A gloved hand shuts a clamp on a vacuum lid with this lever. It should need less than 100 N, though the linkage asks for up to 8 N·m.

Put the origin at the pivot, x outward, z up, lever shut. The pivot is a 5 mm pin. A second 5 mm pin at x 6.9, z -5.8 drives a link 9.6 mm thick, which pushes back up and inward with 2,900 N. The lever turns 87° to open, between cheeks 20 mm apart.

It needs a positive stop when shut: there is a flat base at z -27.5, from x -33.5 outward, free between the cheeks inside x -12.5. An M4 screw into that base at x -24 must be able to lock the lever down.

Shut, it may reach in to x -121, over a lid surface at z -35.5, with room for fingers. Open, it may rise 134 mm above the pivot. Clean-room air, greased pins. Make 400 a year.

Length comes from the hand force: 8 N·m on an arm of 114 mm is 70 N. The last 23 mm bend down at 45° as a finger grip and still leave about 22 mm above the lid.

The outer end is a fork, 10 mm wide inside, with 4.8 mm cheeks. Link pressure on them is 2,900 / (5 × 9.6) = 60 MPa. Beyond the link pin there is under 2 mm of metal, which is enough because the full push goes the other way, into the body. That calls for steel: 42CrMo4, bought at 30 HRC.

A boss under the arm lands on the base and is the stop. A 4.5 mm hole runs through it for the lock-out screw.

The arm is hollowed from below to a 4 mm web between two ribs, to save mass; 100 N at the tip gives at most about 60 MPa along the hollow. Everything is profiled from flat bar, bend included, so no bending tool is needed. Black nickel stops rust without paint that could chip.

The part in build123d (millimetres):

```python
"""Lever."""

from math import atan2, cos, degrees, radians, sin, tan
from build123d import *

PIN_FREE = 5.03
PIVOT_Z = 27.5
TOP = 5.5
FRAME_R = 4
ARM_W = 19.6
FORK_W = 10
SLOT_R = 3.5
INSIDE_R = 5  # inside corners suit a 3/8 inch cutter
LEVER_NOSE, ROOT_Z, FORK_END = 11.5, -10, -6.5
BOSS_FROM, BOSS_TO, BOSS_HOLE_X, BOSS_HOLE_D = -15.5, -39, -24, 4.5
KNEE_X, KNEE_T, RIB_Z = -97.5, 5, -4.5
HOLLOW_W, HOLLOW_FROM, HOLLOW_TO, WEB_T = 14, -45, -88, 4
TIP_L, TIP_T, TIP_ANGLE, TIP_HOLES, TIP_HOLE_D = 23, 4, 45, (8, 17.5), 3.5
SPAN = 18
CRANK, PAWL_ARM, EYE_R, PAST_CENTRE = 9, 17.5, 4.5, 4


def polar(length, angle):
    return Vector(length * cos(radians(angle)), length * sin(radians(angle)))


def heading(way):
    return degrees(atan2(way.Y, way.X))


CRANK_ANGLE = heading(Vector(SPAN, -PAWL_ARM)) + PAST_CENTRE
CRANK_PIN = polar(CRANK, CRANK_ANGLE)
TIP = Location((KNEE_X, 0, TOP)) * Rot(0, -TIP_ANGLE, 0)  # the back of the lever's bent tip runs along its -x


def outline(*corners):
    """A polygon from corners (x, y) or (x, y, radius)."""
    with BuildSketch() as shape:
        Polygon(*[corner[:2] for corner in corners], align=None)
        for x, y, radius in (corner for corner in corners if len(corner) == 3):
            fillet(shape.vertices().sort_by_distance((x, y, 0))[0], radius)
    return shape.sketch


def arm_corners():
    """The lever's side view from the nose over the tip to the boss."""
    end = Vector(KNEE_X, TOP) - polar(TIP_L, TIP_ANGLE)
    inner_end = end + polar(TIP_T, TIP_ANGLE - 90)
    inner_knee = inner_end.X + (TOP - KNEE_T - inner_end.Y) / tan(radians(TIP_ANGLE))
    return [(LEVER_NOSE, ROOT_Z, EYE_R), (LEVER_NOSE, TOP, FRAME_R), (KNEE_X, TOP, INSIDE_R), (end.X, end.Y, 1),
            (inner_end.X, inner_end.Y, 1), (inner_knee, TOP - KNEE_T, INSIDE_R), (HOLLOW_FROM, RIB_Z)]


def boss_plan():
    half = ARM_W / 2
    with BuildSketch() as shape:
        Polygon((BOSS_TO + half, -half), (BOSS_FROM, -half), (BOSS_FROM, half), (BOSS_TO + half, half), align=None)
        with Locations((BOSS_TO + half, 0)):
            Circle(half)
    return shape.sketch


def slot(start, end, width, radius=SLOT_R):
    """A milled slot along x."""
    with BuildSketch() as shape:
        with Locations(((start + end) / 2, 0)):
            RectangleRounded(abs(end - start), width, radius)
    return shape.sketch


round_from = BOSS_TO + ARM_W / 2
with BuildPart() as lever:
    with BuildSketch(Plane.XZ):
        add(outline(*arm_corners(), (round_from, RIB_Z), (round_from, -PIVOT_Z), (BOSS_FROM, -PIVOT_Z), (BOSS_FROM, ROOT_Z, INSIDE_R)))
    extrude(amount=ARM_W / 2, both=True)
    extrude(boss_plan(), -PIVOT_Z)
    with BuildSketch(Plane.XY.offset(TOP - WEB_T)):  # hollow between two ribs
        add(slot(HOLLOW_FROM, HOLLOW_TO, HOLLOW_W))
    extrude(amount=-PIVOT_Z, mode=Mode.SUBTRACT)
    extrude(slot(FORK_END, LEVER_NOSE + FORK_W, FORK_W), PIVOT_Z, both=True, mode=Mode.SUBTRACT)  # fork
    with Locations(Rot(90, 0, 0)), Locations((0, 0), CRANK_PIN):
        Hole(PIN_FREE / 2)
    with Locations((BOSS_HOLE_X, 0)):
        Hole(BOSS_HOLE_D / 2)
    with Locations(*[TIP * Pos(-along, 0) for along in TIP_HOLES]):
        Hole(TIP_HOLE_D / 2, 2 * TIP_T)

result = lever.part
```
